Carrier for a guitar pickup, two per guitar, 6,000 a year. Datum: its upper face, centred; y along the pickup.

On it stand a bar magnet and two coils, each held from below by 2.2 mm screws at x = ±9, y = ±20.4. Six M3 pole screws come through at x = 9, at 10.2 mm pitch about the centre, and must not touch. A lead up to 3 mm thick leaves at (−13.5, 29.5).

A metal cover goes over it all, 37.5 x 69 mm inside. Its rim ends 5.5 mm below the datum and must be soldered to this part, away from the plastic coils.

The pickup hangs on two M2.5 screws at y = ±39.5, outside the cover, which the player turns to set its height. Round each, a 4.4 mm spring pushes down with up to 7 N. The part must not disturb the magnet's field.

Nickel silver is non-magnetic, solders easily and bends well, so a 1.2 mm sheet is blanked, bent and tapped in one piece.

The plate is 35.5 x 67 mm, 1 mm clear of the cover all round. At each end a leg 10 mm wide drops inside the cover, then turns out under its rim as a foot. The foot's top lies 5.6 mm down, which leaves 0.1 mm for solder, well below the coils. Bends have an inside radius of one thickness, and notches beside the legs let them fold without tearing.

The spring's push goes straight into the screw's thread, so the leg carries little more than the pickup's weight. The thread is the tighter point. In 1.2 mm an M2.5 screw has under three turns, so each foot needs a collar drawn down from it. A collar 1.1 mm high and 3.7 mm across can't be drawn: round a 2.05 mm tapping bore it takes 8.2 mm³ of metal, and the bore frees less than 4 mm³. So the collar is drawn from a 1 mm pierced hole, which frees 3.0 mm³, and is 0.6 mm high and 3.2 mm across, which takes 2.8 mm³. That makes four turns, ample for 7 N.

Holes are 3.3 mm for the poles, 2.5 mm for the coil screws and 3.5 mm for the lead.

The model, in CadQuery:

```python
"""Baseplate."""

import cadquery as cq

GAUGES = [0.25, 0.33, 0.43, 0.66, 0.91, 1.17]  # treble first
CAN_W = 38.5
CAN_L = 70
CAN_H = 19
CAN_T = 0.5
CAN_R = 3.5
POLES = 6
POLE_PITCH = 10.2
POLE_X = 9
FOOT_SPAN, FOOT_W, FOOT_END, LEG_Y = 79, 10, 43, 33.3
BASE_GAP, SOLDER_GAP = 1, 0.1  # the cover clears the baseplate's edge, and its rim is soldered on the feet, well below the bobbins
HEIGHT_D = 2.5
COLLAR_D, COLLAR_H = 3.2, 0.6  # no more than the metal round a 1 mm pierced hole yields
BASE_T, BASE_NOTCH, LEAD_AT, LEAD_HOLE = 1.2, 1.5, (-13.5, 29.5), 3.5
MAGNET = (13, 58, 3)
BOBBIN_H = 10
BOBBIN_Z = MAGNET[2]
SLUG_L = BOBBIN_Z + BOBBIN_H
CAN_TOP = SLUG_L + CAN_T
FOOT_DROP = CAN_H - CAN_TOP + SOLDER_GAP


def row(pitch, count=len(GAUGES)):
    return [(k - (count - 1) / 2) * pitch for k in range(count)]


POLE_Y = row(POLE_PITCH, POLES)
BOBBIN_SCREW_Y = (-2 * POLE_PITCH, 2 * POLE_PITCH)
BASE_W, BASE_L = (size - 2 * (CAN_T + BASE_GAP) for size in (CAN_W, CAN_L))
BASE_HOLES = [*((POLE_X, y, 3.3) for y in POLE_Y), *((x, y, 2.5) for x in (-POLE_X, POLE_X) for y in BOBBIN_SCREW_Y), (*LEAD_AT, LEAD_HOLE)]
NOTCH_Y = LEG_Y - 3 * BASE_T

base = cq.Workplane("XY").rect(BASE_W, BASE_L).extrude(-BASE_T).edges("|Z").fillet(CAN_R - CAN_T)
notches = (
    cq.Workplane("XY")
    .pushPoints([(0, NOTCH_Y + FOOT_W / 2), (0, -NOTCH_Y - FOOT_W / 2)])
    .rect(FOOT_W + 2 * BASE_NOTCH, FOOT_W)
    .extrude(-BASE_T)
)
holes = cq.Workplane("XY")
for x, y, d in BASE_HOLES:
    holes = holes.moveTo(x, y).circle(d / 2)
base = base.cut(notches).cut(holes.extrude(-BASE_T))

# a leg and its foot
inner, outer = BASE_T, 2 * BASE_T  # bend radii
back = LEG_Y - BASE_T
low = -FOOT_DROP - BASE_T
leg = (
    cq.Workplane("YZ")
    .moveTo(NOTCH_Y, 0)
    .lineTo(LEG_Y - outer, 0)
    .tangentArcPoint((LEG_Y, -outer), relative=False)
    .lineTo(LEG_Y, -FOOT_DROP + inner)
    .tangentArcPoint((LEG_Y + inner, -FOOT_DROP), relative=False)
    .lineTo(FOOT_END, -FOOT_DROP)
    .lineTo(FOOT_END, low)
    .lineTo(back + outer, low)
    .tangentArcPoint((back, low + outer), relative=False)
    .lineTo(back, -BASE_T - inner)
    .tangentArcPoint((back - inner, -BASE_T), relative=False)
    .lineTo(NOTCH_Y, -BASE_T)
    .close()
    .extrude(FOOT_W / 2, both=True)
)
base = base.union(leg).union(leg.mirror("XZ"))

feet = cq.Workplane("XY", origin=(0, 0, -FOOT_DROP)).pushPoints([(0, y) for y in row(FOOT_SPAN, 2)])
collars = feet.circle(COLLAR_D / 2).extrude(-(BASE_T + COLLAR_H))
screw_holes = feet.circle(HEIGHT_D / 2).extrude(-(BASE_T + COLLAR_H))

result = base.union(collars).cut(screw_holes)
```
